Two thin aluminium walls carry the wheels of an inline skate between them. Several of these parts tie the walls together in the gaps between wheels, so that both bend as one under side load.

What it has to suit, measured from the middle of its length:
- Wall inner faces at ±16.5 mm, outer faces at ±19.5 mm.
- A reamed 5 mm hole in each wall, its inner mouth chamfered by 0.3 mm.
- An M3 × 8 flanged screw from outside at each end, tightened to 1.2 N·m, which must clamp the wall.
- The nearest tyre passes 5.07 mm from the centreline, and at least 2 mm must stay free beside it. The tyre runs well clear of the walls.
- Side load of 136 N at a wheel, to be shared between the walls.
- Rain and grit, with no upkeep. 1,000 a year.

The tyre allows a radius of just over 3 mm along the middle, so the waist is 6 mm across.

Clamping decides the ends. At 1.2 N·m an M3 screw pulls about 1.2 / (0.2 × 0.003) = 2.0 kN. A bare 6 mm shoulder against the hole's 5.6 mm mouth has under 4 mm² of contact and would crush the aluminium. A 9.5 mm collar, 1 mm long, has about 38 mm² and presses at 53 MPa. It also keeps the wall square to the pin.

Outside each collar a 4.95 mm spigot fills the reamed hole and takes shear off the screw. It is 2.7 mm long in a 3 mm wall, so the screw's flange seats on the wall first.

The M3 threads run 9.5 mm deep, beyond the screw's 7.7 mm reach, and a 3.4 mm countersink clears the unfinished thread under its head. The pin is turned from 303 stainless bar, which cuts freely and needs no coating.

CAD program (CadQuery, mm):

```python
"""Cross pin. Sets the width of the channel; a collar at each end keeps the plates square to it."""

import math
import cadquery as cq

WALL, CHANNEL = 3, 33
SPIGOT_SHORT = 0.3
SPIGOT_PLAY = 0.05
SPIGOT_L = WALL - SPIGOT_SHORT
PIN_MOUTH = 3.4
MOUTH_ANGLE = 60
PIN_D, COLLAR_D, COLLAR_L, PIN_EDGE = 6, 9.5, 1, 0.3
PIN_HOLE = 5
PLAIN_SEAT_DEPTH = 1.2  # only for a pin with a plain end; not used here, as both ends have collars
PIN_THREAD_L, PIN_DRILL_L = 9.5, 11
THREADS = {3: (0.5, 3.4), 4: (0.7, 4.5), 5: (0.8, 5.5)}
PIN_SCREW = 3


def tap_drill(d):
    return d - THREADS[d][0]


def mouth_depth(mouth, d=0):
    """From the mouth of a spigot's countersink down to diameter d."""
    return (mouth - d) / 2 / math.tan(math.radians(MOUTH_ANGLE / 2))


def pin_end(collar):
    """Half the outline of a pin, from the waist to the end face: radius, distance from the middle."""
    face, rim = CHANNEL / 2, COLLAR_D / 2
    back = face - COLLAR_L
    if collar:
        spigot, end = (PIN_HOLE - SPIGOT_PLAY) / 2, face + SPIGOT_L
        neck = [(rim - PIN_EDGE, back), (rim, back + PIN_EDGE), (rim, face - PIN_EDGE), (rim - PIN_EDGE, face), (spigot, face)]
    else:
        spigot, end = (PIN_D - SPIGOT_PLAY) / 2, face + PLAIN_SEAT_DEPTH
        neck = [(spigot, back)]
    return [(PIN_D / 2, back), *neck, (spigot, end - PIN_EDGE), (spigot - PIN_EDGE, end)]


def drilled(d, depth):
    """Section of a drilled hole's floor: radius, depth."""
    return [(d / 2, depth), (0, depth + d / 2 / math.tan(math.radians(59)))]


left_collar = True

mouth = [(PIN_MOUTH / 2, 0), (PIN_SCREW / 2, mouth_depth(PIN_MOUTH, PIN_SCREW))]
bore = [*mouth, (PIN_SCREW / 2, PIN_THREAD_L), (tap_drill(PIN_SCREW) / 2, PIN_THREAD_L), *drilled(tap_drill(PIN_SCREW), PIN_DRILL_L)]
right, left = (end + [(r, end[-1][1] - depth) for r, depth in bore] for end in (pin_end(True), pin_end(left_collar)))

result = (
    cq.Workplane("XZ")
    .polyline([*right, *[(r, -z) for r, z in reversed(left)]])
    .close()
    .revolve(360, (0, 0), (0, 1))
)
```
